The type label goes on the roof of a cast module housing. In mm from the nose's front: a flat recess runs from 17.6 to 55.1, and grooves limit it to 9.4 wide from 22.9 back.

A thin steel cover slides over the housing from the rear after the label is on. It passes 0.15 above the recess's floor and finally hides the label's front corners, so nothing may lift or catch. The print should be at least 25 long. The roof reaches 85 °C. Allow for hand placing, 500,000 times a year.

With 0.15 mm under a sliding steel edge, the label has to be thin and tough: adhesive PET film of 0.1 mm, cut on a steel-rule die.

It measures 35.5 x 8.9 mm, which leaves 0.25 mm to each groove for placing by hand and gives more than the 25 mm asked. Corners of 1.0 mm radius have no point for the cover to catch and peel, and they suit the bent steel rule.

CAD program (CadQuery, mm):

```python
"""Top label, centred on the origin: its length lies along X and its glued face at z = 0. TOP_LABEL_Y counts from the nose's front."""

import cadquery as cq

FILM = 0.1
TOP_LABEL_W, TOP_LABEL_Y, TOP_LABEL_R = 8.9, (17.8, 53.3), 1.0


def span(pair):
    return abs(pair[1] - pair[0])


label = (
    cq.Workplane("XY")
    .rect(span(TOP_LABEL_Y), TOP_LABEL_W)
    .extrude(FILM)
    .edges("|Z")
    .fillet(TOP_LABEL_R)
)

result = label
```
